Design the flexible disc that separates process gas from the outside in a small shut-off valve. Two identical discs lie nested in each valve. Pressed down, they close the valve; released, they must open it by their own spring.

- **Rim:** the pair rests on a ledge in a 19 mm bore and may be 0.2 mm thick there. A ring clamps it between 16 and 17.2 mm diameter with about 7 kN.
- **Seat:** its sealing face, 4.4 to 5.4 mm across, is level with the ledge.
- **Drive:** a crowned button, 7.9 mm across, presses from above and moves 0.4 mm.
- **Pressure:** vacuum to 10 bar from below, air above.
- **Gas:** oxygen, CF4 and nitrogen. No lubricant, and no leak to outside above 1e-9 mbar l/s.
- **Quantity:** 18,000 a year.

The disc is at once seal, moving wall and return spring, so its shape is a shallow dome with a flat rim. The dome rises 0.45 mm over 16 mm. The button moves 0.4 mm, so the disc still touches it when the valve is fully open.

Each disc is 0.1 mm thick. For the same movement, bending stress grows with thickness, so two thin discs are stressed less in bending than one of 0.2 mm. I still estimate 650 MPa at most and 380 MPa of amplitude. That calls for hard spring strip, here 301 stainless, and its life has to be tested.

The rim is flat from 16 mm outward, because the clamp must seal on it without bending it. The clamped area is 31 mm², so the pressure there is 7,000 / 31 = 226 MPa. At 18.9 mm outside, the disc centres itself in the 19 mm bore.

Blanking and forming suit strip this thin.

The model, in OpenSCAD:

```openscad
// Valve diaphragm, drawn in its free shape. A button presses it onto the seat; it springs back to open the valve.

$fn = 180;

CHAMBER_D = 16;
FOIL = 0.1;
DISC_D = 18.9;
DOME = 0.45;
DOME_R = pow(CHAMBER_D, 2) / (8 * DOME) + DOME / 2;
STEPS = 32;  // segments along the dome's arc

function dome_height(r) = sqrt(pow(DOME_R, 2) - pow(r, 2)) - DOME_R + DOME;

// Underside of the foil, from the axis to the rim
face = [
    for (i = [0 : STEPS - 1])
        let (r = CHAMBER_D / 2 * i / STEPS)
        [r, dome_height(r)],
    [CHAMBER_D / 2, 0],
    [DISC_D / 2, 0]
];

rotate_extrude()
    polygon(concat(
        face,
        [for (i = [len(face) - 1 : -1 : 0]) face[i] + [0, FOIL]]
    ));
```
